Each bow lamp of a 150 m inspection ROV sits in a housing beside the hull. Take the hull's axis, and the plane where the side rail ends, as datum.
- The hull is a PVC tube, 110 mm outside. A 4 mm dowel stands 2.5 mm out of it, 8 mm ahead of the plane.
- The PVC rail behind is 28 mm high and reaches 78 mm from the axis. A groove in its end, 19 mm high and open from the hull out to 73.5 mm from the axis, takes the lamp's lead; the housing closes it against the sea.
- A screwed ring, 117 mm across, begins 17 mm ahead of the plane and must turn freely.
- The lamp insert is 25.9 mm across and 15 mm long, with an O-ring near its back that stands 26.6 mm across before it is squeezed. A bezel with an M28 x 1 thread, 5 mm long, holds it.
- The lamp's axis lies 77 mm from the hull's. Its lead comes through a 3 mm sleeve, 70.5 mm from the hull's axis.
- 15 bar of sea water acts on the lamp's face.
- 200 are needed a year.

Hull and rail are PVC, so a PVC housing can be cemented to both without screws. It is milled from plate, as 200 a year don't pay for a mould.

The length follows from the stack: a 4 mm floor, the 15 mm insert and the 5 mm bezel make 24 mm, with the bezel flush. The sea pushes the insert on to that floor with 1.5 x π/4 x 26² = 800 N, and the rail's end backs part of it.

The lug is 35 mm wide, which leaves 3.5 mm round the thread. Below the thread the bore is 27 mm, so the O-ring passes without touching a crest; a cone of about 20 degrees then leads it into the 26 mm sealing bore.

A recess of 59 mm radius clears the turning ring by 0.5 mm and leaves 4 mm beside the thread. A 3.2 mm hole takes the sleeve, and a blind hole takes the dowel.

The part in CadQuery (millimetres):

```python
"""Lamp housing. Lug beside the bow ring. Its back is z = 0, and the hull's axis is z."""

import cadquery as cq

HULL_D = 110
HULL_SHOULDER = 142.7  # where the threaded ends begin
CEMENT = 0.05  # gap under all that is solvent-cemented to the pipes
DOWEL_D = 4
DOWEL_DEPTH = 2.7
DOWEL_HOLE = DOWEL_D + 2 * CEMENT
RING_D = 117
RAIL_Y = -126
LAMP_X, LAMP_D, LAMP_L = 77, 35, 24
LAMP_STEP_R, LAMP_STEP_Z = RING_D / 2 + 0.5, HULL_SHOULDER + RAIL_Y  # clears the dome ring
LAMP_THREAD, LAMP_PITCH, LAMP_THREAD_L = 28, 1, 6.5  # M28 x 1
LAMP_BORE, LAMP_BORE_L, LAMP_WIRE_R, LAMP_WIRE_D = 26, 20, 6.5, 3
LAMP_CORE, LAMP_CORE_L, LAMP_LEAD_IN = LAMP_THREAD - LAMP_PITCH, LAMP_THREAD_L + 2 * LAMP_PITCH, 1.4  # a 20 degree cone leads the O-ring into the bore
SLEEVE_HOLE = LAMP_WIRE_D + 0.2
LAMP_DOWEL_Z = 8
DRILL_POINT = 0.3  # a drill's cone, in diameters


hull = cq.Workplane("XY").circle(HULL_D / 2 + CEMENT).extrude(LAMP_L)
step = cq.Workplane("XY", origin=(0, 0, LAMP_STEP_Z)).circle(LAMP_STEP_R).extrude(LAMP_L)

bore = (
    cq.Workplane("XZ", origin=(LAMP_X, 0, LAMP_L))
    .polyline([
        (0, 0),
        (LAMP_THREAD / 2, 0),
        (LAMP_THREAD / 2, -LAMP_THREAD_L),
        (LAMP_CORE / 2, -LAMP_THREAD_L),
        (LAMP_CORE / 2, -LAMP_CORE_L),
        (LAMP_BORE / 2, -LAMP_CORE_L - LAMP_LEAD_IN),
        (LAMP_BORE / 2, -LAMP_BORE_L),
        (0, -LAMP_BORE_L),
    ])
    .close()
    .revolve(360, (0, 0), (0, 1))
)

wire_hole = (
    cq.Workplane("XY", origin=(LAMP_X - LAMP_WIRE_R, 0, 0))
    .circle(SLEEVE_HOLE / 2)
    .extrude(LAMP_L)
)

dowel_hole = (
    cq.Workplane("XZ", origin=(HULL_D / 2, 0, LAMP_DOWEL_Z))
    .polyline([
        (-1, 0),
        (-1, DOWEL_HOLE / 2),
        (DOWEL_DEPTH, DOWEL_HOLE / 2),
        (DOWEL_DEPTH + DRILL_POINT * DOWEL_HOLE, 0),
    ])
    .close()
    .revolve(360, (0, 0), (1, 0))
)

lamp = (
    cq.Workplane("XY")
    .moveTo(0, -LAMP_D / 2)
    .lineTo(LAMP_X, -LAMP_D / 2)
    .threePointArc((LAMP_X + LAMP_D / 2, 0), (LAMP_X, LAMP_D / 2))
    .lineTo(0, LAMP_D / 2)
    .close()
    .extrude(LAMP_L)
    .cut(hull)
    .cut(step)
    .cut(bore)
    .cut(wire_hole)
    .cut(dowel_hole)
)

result = lamp
```
